Between the mains winding and the low-voltage winding of a transformer coil there has to be a layer of insulation, and that is this part. The mains winding is a rounded block, 37.5 x 28.5 mm in section with 4.9 mm corners and 64.8 mm long, centred between two flanges 75.6 mm apart at their closest. Ledges of the same height continue its surface near each end.

The low-voltage winding goes straight on top under tension, and its sleeved start lead runs out to one flange. From the mains winding's end, round the insulation's edge to that lead, creepage should be 6 mm with the part centred. The front carries leads and the top and bottom face tight gaps; the rear is free. It may reach about 95 °C. Two coils a transformer make 40,000 a year.

Creepage sets the width. At 75.4 mm the film goes between the flanges with at least 0.1 mm at each end and reaches 5.3 mm past the mains winding. The thickness of the wraps adds 0.73 mm, which makes 6.0 mm with nothing to spare, so the winder has to centre it.

The material is polyester film, 0.23 mm thick, cut from the roll as a plain rectangle about 390 mm long and wrapped on the winder. It goes round three times, so a flaw in one ply still has two sound plies over or under it.

The end runs on for a 10 mm lap. Start and lap both lie at the rear, where the extra ply takes no room from the leads or from the gaps above and below.

The model, in CadQuery:

```python
"""Barrier."""

import math

import cadquery as cq

CORE_L = 120
YOKE = 20
LEG = 19
SHEETS = 54
STACKED = 0.52  # a sheet with its coat and burr; the stack is built to height, with a sheet more or less if the strip asks it
STACK = STACKED * SHEETS
FLANGE_T = 1.6
END_PLAY = 0.4
BORE_PLAY = 0.25
TUBE_WALL = 1.6
TUBE_R = 2
SPAN = CORE_L - 2 * (YOKE + END_PLAY + FLANGE_T)
TUBE_X, TUBE_Y = STACK / 2 + BORE_PLAY + TUBE_WALL, LEG / 2 + BORE_PLAY + TUBE_WALL
FINE_PITCH = 0.48
LAYERS = 6
BARRIER_T, WRAPS, WRAP_GAP, LAP = 0.23, 3, 0.02, 10  # three plies all round, and a lap at the rear
FILM_W = SPAN - 0.6
CORNER_X, CORNER_Y = TUBE_X - TUBE_R, TUBE_Y - TUBE_R
BUILD = LAYERS * FINE_PITCH
PLY = BARRIER_T + WRAP_GAP
PRIMARY_R = TUBE_R + BUILD


def barrier_arcs(radii, offset):
    """The start, middle and end of each corner arc on one side of the film, clockwise from the rear bottom."""
    # The lap lifts the rear top corner by a ply.
    centres = [
        (CORNER_X, -CORNER_Y),
        (-CORNER_X, -CORNER_Y),
        (-CORNER_X, CORNER_Y),
        (CORNER_X + PLY, CORNER_Y),
    ]
    arcs = []
    for r in radii:
        for k, (x, y) in enumerate(centres):
            angles = [math.radians(-90 * k - turn) for turn in (0, 45, 90)]
            arcs.append([(x + (r + offset) * math.cos(a), y + (r + offset) * math.sin(a)) for a in angles])
    return arcs


def barrier():
    """A strip that stands along Z and follows a line with rounded corners."""
    radii = [PRIMARY_R + BARRIER_T / 2 + n * PLY for n in range(WRAPS)]
    half = BARRIER_T / 2
    start_x = CORNER_X + radii[0]
    end_x = CORNER_X + radii[-1] + PLY

    outline = cq.Workplane("XY").moveTo(start_x + half, CORNER_Y)
    for start, middle, end in barrier_arcs(radii, half):
        outline = outline.lineTo(*start).threePointArc(middle, end)
    outline = outline.lineTo(end_x + half, CORNER_Y - LAP).lineTo(end_x - half, CORNER_Y - LAP)
    for start, middle, end in reversed(barrier_arcs(radii, -half)):
        outline = outline.lineTo(*end).threePointArc(middle, start)
    return outline.lineTo(start_x - half, CORNER_Y).close().extrude(FILM_W / 2, both=True)


result = barrier()
```
